Two small solenoid valves lie side by side in a portable air unit and must stay put when it is dropped. This part holds them down from above. Datum: midway between the valves, on the plane of the two screw bosses; x across the valves, y along them.

- Valves: each 15 mm wide, at x = ±8 mm, tops 15.5 mm above the datum plane. Their coil bodies span y = −11 to 9 mm.
- Bosses: x = ±23 mm, y = 0, for 2.9 mm screws.
- A foam pad, 20 mm in x, 12 mm in y and 2 mm thick, lies on the valves and is to be squeezed to 1.4 mm.
- Load: 32 g of valves in a 0.5 m fall, taken as 100 times their weight, or 31 N upward.
- 20,000 a year.

A bridge over both valves with an ear at each end does the job with two screws. It is injection moulded in ABS, 2.4 mm thick, in an open-and-shut mould.

The roof's underside is 16.9 mm above the bosses: 15.5 mm to the valves and 1.4 mm for the squeezed pad. Inside, the bridge is 31.5 mm wide at the roof, which leaves 0.25 mm beside each valve, and its legs splay by 2° to leave the core.

It is 13 mm long in y at the ears, within the coil bodies. The ends lean by 3°, so the roof is only 11.2 mm long there and the pad overhangs by 0.4 mm at each edge. With 31 N spread over the pad's 20 mm, the roof's bending moment is 167 N mm. Over a section modulus of 10.7 mm³ that gives 16 MPa, which ABS bears. Small fillets ease the corners where legs meet ears.

CAD program (CadQuery, mm):

```python
"""Valve retainer."""

import cadquery as cq

SEAM_Z = 23
PLAY = 0.25
CLEAR = 3.3
BRACKET_T = 2.4
BRACKET_Z = 14
PAD_FITTED = 1.4
VALVE_Y = (-22, -6)
VALVE_W = 15
VALVE_H = 13
RETAINER_AT, RETAINER_W = (-14, sum(VALVE_Y) / 2), 13
RETAINER_SCREWS = [(RETAINER_AT[0], RETAINER_AT[1] + y) for y in (-23, 23)]


def bracket(section, width, screws):
    """A moulded hold-down along Y from its section, standing on z = 0, with drafted ends."""
    reach = section.val().BoundingBox().xmax
    holder = (
        section.edges("|Y")
        .filter(lambda e: abs(e.Center().z - BRACKET_T) < 0.01 and abs(e.Center().x) < reach - 1)
        .fillet(0.6)
    )
    ends = cq.Workplane("XY").rect(80, width).extrude(40, taper=3)
    holes = cq.Workplane("XY").pushPoints(screws).circle(CLEAR / 2).extrude(BRACKET_T)
    return holder.intersect(ends).cut(holes)


VALVE_PAD_Z = SEAM_Z + VALVE_H / 2 + PAD_FITTED


def retainer_room(grow=0):
    half, height = (VALVE_Y[1] - VALVE_Y[0] + VALVE_W) / 2 + PLAY + grow, VALVE_PAD_Z - BRACKET_Z + grow
    return (
        cq.Workplane("XZ")
        .polyline([(-half - 0.6, 0), (half + 0.6, 0), (half, height), (-half, height)])
        .close()
        .extrude(RETAINER_W / 2, both=True)
        .edges("|Y and >Z")
        .fillet(0.4 + grow)
    )


ears = [(y - RETAINER_AT[1], 0) for _, y in RETAINER_SCREWS]
foot = cq.Workplane("XY").box(ears[1][0] - ears[0][0] + 8, RETAINER_W, BRACKET_T, centered=(True, True, False))
section = retainer_room(BRACKET_T).union(foot).cut(retainer_room())

result = bracket(section, RETAINER_W, ears)
```
